- Ties the two side tubes of a bed frame together at the foot, and carries three studs underneath for accessories.
- The side tubes' inner faces are 730 mm apart. Each is 40 mm high with 6 mm corner radii, so 28 mm of it is flat.
- Studs point straight down, at 256 mm to one side of the bed's centre line and at 167 and 217 mm to the other. Each has a 7.8 mm spigot, 3 mm long, above an 11.5 mm shoulder that needs a flat seat.
- Accessories weigh up to 5 kg per stud.
- Indoors, wiped with disinfectant.
- Quantity: one per bed, 2,000 a year.

This is a light beam with a flat underside, so stock box tube does it: 20 x 25 x 1.5 mm in mild steel, sawn to 730 mm and welded between the side tubes. At 25 mm high it lands on their flat, clear of the rounded corners.

The 20 mm width leaves a 14 mm flat between its own corner radii, enough to seat an 11.5 mm stud shoulder. Three 8 mm holes go through the lower wall only. The 3 mm spigots pass the 1.5 mm wall and end in the hollow, and the upper wall stays whole. The studs are welded in before coating.

Strength is not the issue: 150 N, all hung at mid-length, bends it with 27 N·m, which is under 50 MPa even at a hole.

The model, in FreeCAD:

```python
"""End member."""

import FreeCAD as App
import Part
from FreeCAD import Vector

STUD_SPIGOT = (8, 3)
FRAME = (30, 40, 3)
FRAME_Y = 380
FRAME_IN = FRAME_Y - FRAME[0] / 2
CROSS = (20, 25, 1.5)
END_STUD_Y = (-256, 167, 217)


def rounded_bar(wide, high, radius, start, end):
    bar = Part.makeBox(end - start, wide, high, Vector(start, -wide / 2, -high / 2))
    long_edges = [e for e in bar.Edges if abs(e.tangentAt(e.FirstParameter).x) > 0.99]
    return bar.makeFillet(radius, long_edges)


def tube_along_x(size, start, end):
    """A length of tube."""
    wide, high, wall = size
    outer = rounded_bar(wide, high, 2 * wall, start, end)
    inner = rounded_bar(wide - 2 * wall, high - 2 * wall, wall, start, end)
    return outer.cut(inner)


def make_cross_member():
    return tube_along_x(CROSS, -FRAME_IN, FRAME_IN)


# The cross member at the foot, with three studs under it for accessories
stud_holes = [
    Part.makeCylinder(STUD_SPIGOT[0] / 2, CROSS[1], Vector(y, 0, -CROSS[1]))
    for y in END_STUD_Y
]
member = make_cross_member().cut(stud_holes)

result = member
Part.show(result)
```
